A metal-cased power supply slides into a switch while the switch runs, and its case must be bonded to the chassis from the start of the stroke. This part makes that contact and also keeps the supply, about 200 g, down on its runners. From the front face of the chassis and the underside of its floor, a fixed bare-zinc strip covers the bay from y 0.8 to 20, its lower face at z 43.2. The supply is 50.6 mm wide with its top at z 40.2; the leading end tapers 2.2 mm lower over 8 mm. The bay's opening is 52 mm wide and can let the supply rise 0.65 mm. It must slide both ways without snagging. There are two bays in each switch, 10,000 parts a year.

Contact along a sliding face needs many light springs, so that one dent does not lift them all. I use 0.1 mm hard 301 stainless strip, blanked and formed on a multi-slide.

A flat base from y 2 is stuck under the fixed strip with conductive tape. Ten fingers, 4 mm wide with 0.75 mm slits, slope down from y 8 to a crest at y 15. The supply's tapered end passes under the crest and lifts it gently. The tips turn up 1.3 mm by y 18, so the supply does not snag on its way out.

Unloaded, the crests hang 0.4 mm below the supply's top. Each finger is about 7.8 mm long, but it slopes, so the upward push at its crest has a lever of only 7 mm. It presses with 193,000 x 4 x 0.1³ / (4 x 7² x 7.8) x 0.4 = 0.20 N. Ten give 2.0 N, close to the supply's own weight and little to push against.

The model, in CadQuery:

```python
"""Bay fingers. Under the top strip: they bond a supply to the case from the start of its stroke, and keep it down on the floor ribs."""

import cadquery as cq

H = 44
T = 0.8
BAY_Z = 21.5
FINGERS, FINGER_T, FINGER_Y, FINGER_PRESS = (10, 4.75, 0.75), 0.1, (2, 8, 15, 18), 0.4  # count, pitch, slit; base, root, crest, tip
PSU_H = 37.4


def folded(plane, t, *corners):
    """Section of a folded sheet, by the corners of its middle line."""
    points = [cq.Vector(*corner) for corner in corners]
    normals = []
    for a, b in zip(points, points[1:]):
        along = (b - a).normalized()
        normals.append(cq.Vector(-along.y, along.x))
    # half the thickness to each side, mitred at the bends
    sides = [
        (n0 + n1) * (t / 2 / (1 + n0.dot(n1)))
        for n0, n1 in zip(normals[:1] + normals, normals + normals[-1:])
    ]
    upper = [p + s for p, s in zip(points, sides)]
    lower = [p - s for p, s in zip(points, sides)]
    return cq.Workplane(plane).polyline(upper + lower[::-1]).close()


def bend(body, r, *near):
    """Round the edges along X that lie nearest to the given points."""
    edges = [body.edges("|X").edges(cq.selectors.NearestToPointSelector(p)).val() for p in near]
    return body.newObject(edges).fillet(r)


(count, pitch, slit), (base, root, crest, tip), m = FINGERS, FINGER_Y, FINGER_T / 2
high, low = H - T - m, BAY_Z + PSU_H / 2 - FINGER_PRESS - m

strip = folded("YZ", FINGER_T, (base, high), (root, high), (crest, low), (tip, low + 1.3)).extrude(
    (count * pitch - slit) / 2, both=True
)
strip = bend(strip, 1, (0, root, high - 1), (0, crest, low + 1))  # inside of the bends
strip = bend(strip, 1 + FINGER_T, (0, root, high + 1), (0, crest, low - 1))  # outside

slits = (
    cq.Workplane("XY", origin=(0, (root + tip) / 2, 0))
    .rarray(pitch, 1, count - 1, 1)
    .rect(slit, tip - root + 2)
    .extrude(H)
)

result = strip.cut(slits)
```
